- Two identical pieces form the gas vent on a chamber's drain pipe. Design the piece.
- The vent rises square from the pipe's crown, then turns 90° to run parallel to the pipe.
- Drain pipe: polypropylene, 57.2 mm outside, 54 mm bore, with a 38.1 mm hole in the crown, centred 60 mm before its end.
- The vent's free end takes a site hose for 38.1 mm tube and should end level with the drain pipe, which has a hose of its own.
- Flow: 163 l/min of warm, wet nitrogen at almost no pressure.
- Yearly need: 240.

Polypropylene tube, 38.1 mm outside and 31.7 mm bore, welds to the pipe and fits the hose as it is. The gas moves at 163 l/min / 789 mm² = 3.4 m/s, so a sharp corner does no harm. I therefore saw one end at 45° and weld two pieces at their mitres, with no moulded elbow.

Each leg is 60 mm on its centreline, which brings the free end level with the pipe's. On the short side of the mitre 41 mm stays straight for hose and clamp.

The other piece stands with its square end 19 mm above the pipe's axis. At the flanks of the hole the pipe's inside lies 19.1 mm up, so the whole rim passes through the wall. The upper leg then clears the crown by 31 mm, room for both hoses.

The part in FreeCAD (millimetres):

```python
"""Exhaust stub. Two, welded at their mitres, rise from the drain pipe and turn rearward to the site's exhaust line; the origin is in the mitre."""

import FreeCAD as App
import Part
from FreeCAD import Vector

EXHAUST_D = 38.1
EXHAUST_BORE = 31.7
EXHAUST_LEG = 60
EXHAUST_MITRE = 45


def make_sleeve(outside, inside, length, base):
    outer = Part.makeCylinder(outside / 2, length, base)
    return outer.cut(Part.makeCylinder(inside / 2, length, base))


sleeve = make_sleeve(EXHAUST_D, EXHAUST_BORE, EXHAUST_LEG + EXHAUST_D, Vector(0, 0, -EXHAUST_LEG))

# Everything above the mitre plane is cut away
size = 4 * EXHAUST_D
waste = Part.makeBox(size, size, size, Vector(-size / 2, -size / 2, 0))
waste.rotate(Vector(0, 0, 0), Vector(1, 0, 0), EXHAUST_MITRE)

result = sleeve.cut(waste)
Part.show(result)
```
